A bench wire bonder has a sloping front panel with an opening in the middle for its moving head. We need the trim that finishes the panel's lower edge to the right of that opening, holds this edge to the frame and carries the badge.

Measure x to the right from the bond axis and y up the panel from its lower edge.

- The opening's edge is at x = 42 mm. The moving head comes as far as x = 31 mm.
- M5 threads lie behind the panel at x = 53, 158.5 and 264 mm, all at y = 8.5 mm. The outer two are in the frame, the middle one in the panel.
- The badge, 54 x 12 mm, is glued on with its centre at x = 207, y = 7 mm.
- The lifting cover's inner face passes the right end at x = 277.5 mm for y = 0 and 275.3 mm for y = 19 mm.
- Controls begin at y = 32 mm.
- Clean room; wiped with alcohol.
- 120 a year.

This is a flat bar with three holes, so I laser-cut it from 3 mm 5052-H32 sheet. At 120 a year a punching tool would not pay. Tumbling takes off the sharp edges before the black powder coat, which stands wiping with alcohol.

- **Height, 19 mm:** the badge ends at y = 13 mm and the 9.5 mm screw heads at 13.3 mm, so both sit fully on the strip. The controls stay 13 mm away.
- **Left end, x = 39 mm:** it covers the opening's cut edge by 3 mm and still leaves 8 mm to the head.
- **Right end:** it slopes from x = 276.9 to 274.7 mm, parallel to the cover. The gap of about 0.6 mm lets the cover lift past.
- **Holes, 5.5 mm:** they clear M5 button screws. The outer two clamp strip and panel to the frame together. The badge lies between the middle and right heads, at least 16 mm from either.

The corners are rounded to 1 mm.

The part in CadQuery (millimetres):

```python
"""Right strip."""

from math import radians, tan
import cadquery as cq

CLEARANCE = {1.6: 1.8, 2: 2.4, 2.5: 2.9, 3: 3.4, 4: 4.5, 5: 5.5, 6: 6.6}
WIDTH = 508
MID_X = 32.5
SHEET = 3
CREASE_Z = 82
SIDE_LEAN = 6.5
PANEL_POSTS_X = (-199, 264)
UPRIGHT_IN = 48
UPRIGHT_OUT = 58
UPRIGHT_X = (UPRIGHT_IN + UPRIGHT_OUT) / 2
PANEL_FOOT = (-41, 135)
PANEL_LEAN = 12
PANEL = cq.Location((0, *PANEL_FOOT), (90 - PANEL_LEAN, 0, 0))
STRIP_H, STRIP_FROM, STRIP_SCREW_Y = 19, 39, 8.5
STRIP_SCREW_X = {1: (UPRIGHT_X, 158.5, PANEL_POSTS_X[1]), -1: (-UPRIGHT_X, -126, PANEL_POSTS_X[0])}


def point(frame, *at):
    return (frame * cq.Location(at)).toTuple()[0]


def cover_half(z, inset=0):
    """Half the cover's width at height z, inset from its outside."""
    return WIDTH / 2 - inset - max(z - CREASE_Z, 0) * tan(radians(SIDE_LEAN))


def panel_half(y):
    return cover_half(point(PANEL, 0, y, 0)[2], SHEET + 0.6)


side = 1

bar = (
    cq.Workplane("XY")
    .polyline([
        (side * STRIP_FROM, 0),
        (MID_X + side * panel_half(0), 0),
        (MID_X + side * panel_half(STRIP_H), STRIP_H),
        (side * STRIP_FROM, STRIP_H),
    ])
    .close()
    .extrude(SHEET)
    .edges("|Z")
    .fillet(1)
    .faces(">Z")
    .workplane(origin=(0, 0, 0))
    .pushPoints([(x, STRIP_SCREW_Y) for x in STRIP_SCREW_X[side]])
    .hole(CLEARANCE[5])
)

result = bar
```
